- Closes the rear of a drone's slide-in lithium battery, and forms part of the craft's tail. It must not feed a flame.
- Datum, mm: the joint with the battery's case, y = 0, y aft; z from the pack's floor; x from the centre.
- Case at the joint: 34.2 wide, 25.3 high outside; inner side walls at x ±16.05, inner floor at z 0.95.
- Tail: bowed at 58 radius in plan, at most 12.6 behind the joint.
- Circuit board: 19 x 22, rear face at y 7.4; two 1.4 screws at x ±7, z 21.1.
- Push button: 9.8 across, at z 12.3. Four light pins, 1.0 across, at x ±2 and ±6, z 3.1.
- A release key on each side: 6.2 long, 9 high, centred at y 3.3, z 14.1, moving 1.5 inward. Its guide needs a seat at x ±11.05.
- Fingers squeeze the keys with up to 30 N.
- 100,000 a year.

Everything the owner touches on the pack meets in this cap, yet it can be moulded in a plain two-plate tool. The openings for the keys are what would normally need slides. Here they run out to the joint edge, so the tool opens straight, and the keys slip in from the front before the case closes them in. They are 9.4 high, 0.2 clear above and below.

The material is flame-retardant PC-ABS, 1.1 thick. Four tongues reach 3 mm into the case, two at the sides and two on the floor; they set the cap in place and give the glue an overlap.

Ribs from the rear wall back the keys' guides, to lead a hard squeeze into the cap and not the circuit board. Held by that wall alone they would be too weak: 30 N at the key's middle, 6.5 ahead of the wall, would bend each rib with 195 N mm, about 100 MPa at the edge of its stiffener, and this plastic yields near 60; the rib could then lean on the board, 0.3 away. So each rib has a web 0.8 thick along its upper and its lower edge, out to x 12.8 beside the guide, 0.2 short of the pressed key, and, from y 6.6 aft, on to the side wall. That leaves an arm of 3.3 ahead of the side wall's hold: 99 N mm, or about 30 MPa at the webs' edge. Two posts take the board's screws, and two thinner ones support its lower half. The button has a 10.1 hole, the light pins 1.2 holes.

CAD program (build123d, mm):

```python
"""Battery cap, drawn where it sits in the craft: the joint with the case is at y = 126, the pack's floor at z = 20.7."""

import functools
import math
from build123d import *

WALL = 1.0
CAP_WALL = 1.1
GAP = 0.05  # bond line
DRAFT = 0.6
PILOT = 1.1
BOSS = 3.2
BOARD = 1.0
TAIL_R = 58
LENGTH = 138.6
TAIL_LINE = [(2.4, 6), (0.25, 14), (0, 20.4), (0.3, 34), (0.9, 50)]
PACK_HALF = 17
PACK_Z = 20.7
PACK_JOINT = 126
CAP_TOP = 46
PACK_WALL = 0.95
BUTTON_D = 9.8
BUTTON_Z = 33
LAMPS_X = (-6, -2, 2, 6)
LAMPS_Z = 23.8
LATCH_Y = 129.3
LATCH_Z = 34.8
LATCH_KEY = (6.2, 9)
BACKING_X = 11
GUIDE, GUIDE_HOLE, SPRING_X = (5.8, 6.8), 2.4, BACKING_X + WALL  # the cup that guides a latch's post and seats its spring
CAP_LAP = 3
PACK_BOARD_Y = 132.4
PACK_SCREWS = [(-7, 41.8), (7, 41.8)]


def slope(degrees):
    return math.tan(math.radians(degrees))


def post(at, d, length, way=(0, 0, 1), draft=DRAFT):
    """A round boss, or the core pin of a hole: d across at its root, narrowing along way."""
    plane = Plane(at, z_dir=way)
    if not draft:
        return Solid.make_cylinder(d / 2, length, plane)
    return Solid.make_cone(d / 2, d / 2 - length * slope(draft), length, plane)


def inset(points, by):
    """A counter-clockwise outline with each side moved inward."""
    out = []
    for a, b, c in zip(points[-1:] + points[:-1], points, points[1:] + points[:1]):
        p, q = (Vector(b) - Vector(a)).normalized(), (Vector(c) - Vector(b)).normalized()
        k = by / (1 + p.dot(q))
        out.append((b[0] - (p.Y + q.Y) * k, b[1] + (p.X + q.X) * k))
    return out


def outline(points, plane=Plane.XY, r=0.0):
    wire = Wire.make_polygon([(x, y, 0) for x, y in points])
    return plane * (Face(wire).fillet_2d(r, wire.vertices()).outer_wire() if r else wire)


def prism(points, z0, z1, draft=DRAFT, r=0.0, plane=Plane.XY):
    """The outline at z0, drawn out to z1 and narrowing by the draft; r rounds its corners."""
    points = list(points)
    if sum(a[0] * b[1] - a[1] * b[0] for a, b in zip(points, points[1:] + points[:1])) < 0:
        points.reverse()
    root = outline(points, plane.offset(z0), r)
    if not draft:
        return Solid.extrude(Face(root), plane.z_dir * (z1 - z0))
    by = abs(z1 - z0) * slope(draft)
    return Solid.make_loft([root, outline(inset(points, by), plane.offset(z1), r and max(r - by, 0.05))], ruled=True)


def oblong(x0, x1, y0, y1):
    return [(x0, y0), (x1, y0), (x1, y1), (x0, y1)]


def both(*shapes):
    """The shapes, and their twins on the craft's other side."""
    return [*shapes, *(s.mirror(Plane.YZ) for s in shapes)]


def polar(r, degrees, about=(0, 0)):
    return (about[0] + r * math.cos(math.radians(degrees)), about[1] + r * math.sin(math.radians(degrees)))


ALONG = Plane((0, 0, 0), x_dir=(0, 0, 1), z_dir=(0, 1, 0))  # outlines in z, x, drawn out along y


def bowed(line, radius, centre, way, wall):
    """All that lies beyond the nose (way -1) or the tail (1)."""
    leans = [math.hypot(1, (b[0] - a[0]) / (b[1] - a[1])) for a, b in zip(line[:1] + line, line[1:] + line[-1:])]
    points = [Vector(radius - setback - wall * lean, 0, z) for (setback, z), lean in zip(line, leans)]
    a, b = points[0], points[-1]
    rim = Wire.make_polygon([b, (b.X, 0, 70), (radius + 30, 0, 70), (radius + 30, 0, -5), (a.X, 0, -5), a], close=False)
    return Pos(0, centre, 0) * Rot(0, 0, way * 90 - 50) * Solid.revolve(Face(Wire([Edge.make_spline(points), *rim.edges()])), 100, Axis.Z)


def tail_end(wall=0.0):
    return bowed(TAIL_LINE, TAIL_R, LENGTH - TAIL_R, 1, wall)


def pack_outline(grow=0.0):
    half, low, top, r = PACK_HALF + 0.1 + grow, PACK_Z - grow, CAP_TOP + grow, 3 + grow
    corner = [polar(r, a, (top - r, half - r - 0.25)) for a in (0, 45, 90)]
    return Wire([Edge.make_three_point_arc(*corner), Edge.make_three_point_arc(*[(z, -x) for z, x in corner]), Edge.make_line(corner[0], (corner[0][0], -corner[0][1])),
                 *Wire.make_polygon([corner[2], (low, half), (low, -half), (corner[2][0], -corner[2][1])], close=False).edges()])


def cap_skin(wall=0.0):
    start = PACK_JOINT - (wall > 0)
    ends = [ALONG.offset(y) * pack_outline(-wall - (y - PACK_JOINT) * slope(DRAFT)) for y in (start, LENGTH + 1)]
    return Solid.make_loft(ends, ruled=True).cut(tail_end(wall)).solid()


def key_notch():
    high = LATCH_KEY[1] / 2 + 0.2
    return prism(oblong(LATCH_Z - high, LATCH_Z + high, -20, 20), LATCH_Y + LATCH_KEY[0] / 2 + 0.15, PACK_JOINT - 1, -1, plane=ALONG)


def cap_tongues():
    """Four tongues lap into the case, two at its sides and two on its floor; each stands on a rib of the cap."""
    side, floor = PACK_HALF - PACK_WALL - GAP, PACK_Z + PACK_WALL + GAP
    tongues = [(23.8, 28, side - CAP_WALL, side), (floor, floor + CAP_WALL, 10.4, 13.8)]
    ribs = [(23.8, 28, side - CAP_WALL, side + 1), (floor - 0.8, floor + CAP_WALL, 10.4, 13.8)]
    return ([prism(oblong(*tongue), PACK_JOINT, PACK_JOINT - CAP_LAP, 0.8, plane=ALONG) for tongue in tongues],
            [prism(oblong(*rib), PACK_JOINT, LENGTH, -0.5, plane=ALONG) for rib in ribs])


@functools.cache
def make_battery_cap():
    seat, slot = PACK_BOARD_Y + BOARD, GUIDE_HOLE / 2 + 0.3
    backing = prism(oblong(LATCH_Z - 4.4, LATCH_Z + 4.4, BACKING_X - 1.2, PACK_HALF), LENGTH, LATCH_Y - 2.6, 0.5, plane=ALONG)  # for the latch guides
    guide = prism(oblong(LATCH_Z - 3.5, LATCH_Z + 3.5, BACKING_X + 0.05, 19), LENGTH + 1, PACK_JOINT, -0.5, plane=ALONG)  # leaves a web above and below, tied to the side wall
    key = prism(oblong(LATCH_Z - 5, LATCH_Z + 5, SPRING_X + 0.8, 21), LATCH_Y + LATCH_KEY[0] / 2 + 0.2, PACK_JOINT, -1, plane=ALONG)  # the pressed key comes in to x = 13
    ribs = [backing.cut(guide, key, prism(oblong(LATCH_Z - slot, LATCH_Z + slot, 8, 13), LATCH_Y + slot, PACK_JOINT, -1, plane=ALONG))]
    ribs.append(prism(oblong(LATCH_Z - 0.55, LATCH_Z + 0.55, BACKING_X - 0.5, SPRING_X + 0.5), LENGTH, LATCH_Y + GUIDE[0] / 2 + GAP, 0.5, plane=ALONG))
    tongues, tongue_ribs = cap_tongues()
    ribs = both(*ribs, *tongue_ribs)
    posts = [post((x, seat, z), BOSS, 6, (0, 1, 0), -DRAFT) for x, z in PACK_SCREWS] + both(post((8.2, seat, 27), 1.6, 6, (0, 1, 0), -DRAFT))
    with BuildPart() as cap:
        add(cap_skin())
        add([cap_skin(CAP_WALL), key_notch()], mode=Mode.SUBTRACT)
        add([feature & cap_skin(CAP_WALL / 2) for feature in ribs + posts])
        add(both(*tongues))
        add([post((x, seat, z), PILOT, 3.5, (0, 1, 0)) for x, z in PACK_SCREWS], mode=Mode.SUBTRACT)
        with BuildSketch(ALONG.offset(LENGTH + 1)):
            with Locations((BUTTON_Z, 0)):
                Circle(BUTTON_D / 2 + 0.15)
            with Locations(*[(LAMPS_Z, x) for x in LAMPS_X]):
                Circle(0.6)
        extrude(amount=-4, mode=Mode.SUBTRACT)
    return cap.part


result = make_battery_cap()
```
